A climbing hoist hangs beside an upright of 50 mm square steel tube, with a 3 mm wall and 5 mm outer corners, held by two of these parts, one 252 mm above the other. Taking the upright's inner edge as datum, the hoist's back plate has M12 threads 17 and 43 mm inboard, at the height of each part, and lies parallel to the upright's rear face; the screws' washers are 25.4 mm wide. The rope pulls 4.9 kN upward, 27 mm inboard of the datum and 25 mm in front of that rear face. 240 a year, outdoors.

This is a short cantilever, so a flat plate on edge to the load does it: 105 x 40 mm, laser cut from 9.53 mm S235. It laps the upright by 45 mm and stops 5 mm short of the far edge, where the tube's corner begins to round; under a 3 mm weld the round drops only 1 mm.

The near corner's round leaves the plate free for 5 mm past the datum. Each part so takes 2.45 kN on a 32 mm lever, 78 N m, or 31 MPa in the 40 mm height. The rope also runs 34.5 mm in front of the hoist plate. That couple puts 0.67 kN across each part, on a 35 mm lever to the middle of the screws, about 39 MPa more. The sum, near 70 MPa, is 30 % of yield.

The two 13.5 mm holes give the M12 screws room for the scatter of a welded frame. The nearer washer clears the upright by 4.3 mm.

The model, in build123d:

```python
"""Hoist lug.

The origin is the middle of the face that lies on the upright. X runs outboard, and the upright's inner edge is at X 7.5.
HALF_LENGTH (the upright's far edge), WORK_ROPE_X, HOIST_X and LUG_X count from the cradle's middle, MOUNT_X from the hoist's.
"""

from build123d import *

UP = (0, 0, 1)
RIGHT = (1, 0, 0)
BACK = (0, 1, 0)
THICK = 9.53
CLEARANCE = {3: 3.4, 4: 4.5, 5: 5.5, 6: 6.6, 8: 9, 10: 11, 12: 13.5, 16: 17.5, 20: 20.5, 22: 22.5}
HALF_LENGTH = 1025
WORK_ROPE_X = 948
SHEAVE_PITCH = 160
HOIST_X = WORK_ROPE_X - SHEAVE_PITCH / 2
MOUNT_X = (64, 90)
LUG_LENGTH = 105


def at(x=0, y=0, z=0, to=UP, along=None):
    """A place whose Z points `to` and whose X points `along`."""
    return Location(Plane((x, y, z), x_dir=along or (BACK if abs(to[0]) > 0.99 else RIGHT), z_dir=to))


def on(points, z=0, to=UP):
    """Places for a pattern of holes or screws on the plane at z."""
    return [at(x, y, z, to) for x, y in points]


CUT = Mode.SUBTRACT


def block(xs, ys, zs, mode=Mode.ADD, corner=0):
    with BuildSketch(Plane.XY.offset(zs[0])) as face:
        with Locations((sum(xs) / 2, sum(ys) / 2)):
            if corner:
                RectangleRounded(xs[1] - xs[0], ys[1] - ys[0], corner)
            else:
                Rectangle(xs[1] - xs[0], ys[1] - ys[0])
    extrude(face.sketch, amount=zs[1] - zs[0], dir=UP, mode=mode)


def turned(profile, places=(Location(),), mode=Mode.ADD):
    """Revolves a closed (radius, z) profile about the Z of each place."""
    solid = Solid.revolve(Face(Wire.make_polygon([(r, 0, z) for r, z in profile])), 360, Axis.Z)
    add([place * solid for place in places], mode=mode)


def holes(diameter, places, depth):
    turned([(0, 0), (diameter / 2, 0), (diameter / 2, -depth), (0, -depth)], places, CUT)


def blank(width, height, thickness, corner=3):
    block((-width / 2, width / 2), (-height / 2, height / 2), (0, thickness), corner=corner)


LUG_X = HALF_LENGTH - 5 - LUG_LENGTH / 2

with BuildPart() as piece:
    blank(LUG_LENGTH, 40, THICK, corner=5)
    holes(CLEARANCE[12], on([(HOIST_X + x - LUG_X, 0) for x in MOUNT_X], THICK), THICK)

result = piece.part
```
